Until a heated housing is shrunk over them, the twelve wound teeth of a stator must be kept in a closed circle by a hoop at each end, which then stays in the motor at up to 155 °C beside the windings. It slides on along the axis over twelve plastic ledges with an outer radius of 25.9 mm, which stand 6.8 mm out from the steel, and it must pass inside a housing bore of 55 mm. At two a motor, 20,000 are used a year.

The hoop lies next to live windings, so an insulating material is safest. PPS-GF40 is stiff and stands 155 °C. It is injection moulded in a die that parts at the wide face.

The radial room is only 27.5 - 25.9 = 1.6 mm. The ring takes 1.4 mm of it, with an outside diameter of 54.6 mm, and clears the bore by 0.2 mm a side. It is 3 mm high, so it covers less than half of each ledge.

The draft helps the fit. The bore is widest, and rounded, at the end that goes on first, and closes to 25.9 mm radius at the other, where it bears on the ledges.

A flat takes 0.4 mm off the rim at one place. The gate sits there, so its stub cannot touch the housing.

The model, in OpenSCAD:

```openscad
// Retaining ring. A hoop round the bobbins' ledges, which keeps the twelve teeth in a circle until the housing grips them. A flat keeps the gate's vestige off the housing

$fn = 240;

DRAFT = 1.5;
LEDGE_R = 25.9;
RING_D = 54.6;
RING_H = 3;
GATE_FLAT = 0.4;
CORNER_R = 0.4;

outer = RING_D / 2;

function slope(length, angle = DRAFT) = length * tan(angle);

// The drafted section runs on above the ring, so that only its bottom corners are rounded.
module half_section() {
    intersection() {
        offset(r = CORNER_R, $fn = 48)
            offset(delta = -CORNER_R)
                polygon([
                    [LEDGE_R + slope(RING_H), 0],
                    [outer - slope(RING_H), 0],
                    [outer + slope(RING_H), 2 * RING_H],
                    [LEDGE_R - slope(RING_H), 2 * RING_H]
                ]);
        translate([LEDGE_R - 1, -1])
            square([outer - LEDGE_R + 2, RING_H + 1]);
    }
}

module gate_flat() {
    translate([0, GATE_FLAT - outer, RING_H])
        rotate([DRAFT, 0, 0])
            translate([-outer / 2, -5, -2 * RING_H])
                cube([outer, 5, 3 * RING_H]);
}

difference() {
    rotate_extrude()
        half_section();
    gate_flat();
}
```
